The charging strips of a pallet truck look out through a window in its front skirt. A surround is wanted that finishes the window and spreads the pressure of the fixings. Datum: the window's middle.

- Window in the 3 mm skirt: 114 by 45 mm, corners of 7 mm radius.
- The two live strips together fill 108 by 39 mm and stand 3 mm in front of the skirt. They must stay the foremost surface between the fixings, so that the charger reaches them.
- Four M5 screws pass through the skirt at 94 mm left and right, 13 mm up and down.
- The cover's lower edge is 30 mm above the datum.
- Up to 58.4 V on the strips.
- 200 a year, seen from the front.

The strips stand only 3 mm proud, so the surround has to be thin. At 1.5 mm it leaves them 1.5 mm in front.

It is one flat piece of DC01 sheet, 216 by 56 mm. The height keeps 2 mm under the cover's edge, and the length takes in the screws at both ends. Its window repeats the skirt's 114 by 45 mm, which gives 3 mm of air round the live strips. That leaves bars of 5.5 mm above and below, enough because the skirt backs them.

Laser cutting makes the outline, window and 5.5 mm screw holes in one go, with no bends. Black paint matches it to the skirt.

The part in build123d (millimetres):

```python
"""Contact frame."""

from build123d import *

STRIP_L = 108
STRIP_W = 17
STRIP_R = 4
STRIP_PITCH = 22
INSULATOR_SCREWS = (188, 26)
CONTACT_FRAME = (216, 56, 1.5)
CLEAR = {3: 3.4, 4: 4.5, 5: 5.5, 6: 6.6, 8: 9, 10: 11}
SIDES = (-1, 1)
CUT = Mode.SUBTRACT


def grid(a, b):
    return [(i * a / 2, j * b / 2) for i in SIDES for j in SIDES]


def holes(d, places):
    """Circles of diameter d, for a sketch."""
    return Sketch([Pos(x, y) * Face(Wire.make_circle(d / 2)) for x, y in places])


def contact_window():
    with BuildSketch(mode=Mode.PRIVATE) as window:
        RectangleRounded(STRIP_L + 6, STRIP_PITCH + STRIP_W + 6, STRIP_R + 3)
        add(holes(CLEAR[5], grid(*INSULATOR_SCREWS)))
    return window.sketch


with BuildPart() as frame:
    with BuildSketch():
        RectangleRounded(*CONTACT_FRAME[:2], 3)
        add(contact_window(), mode=CUT)
    extrude(amount=CONTACT_FRAME[2])

result = frame.part
```
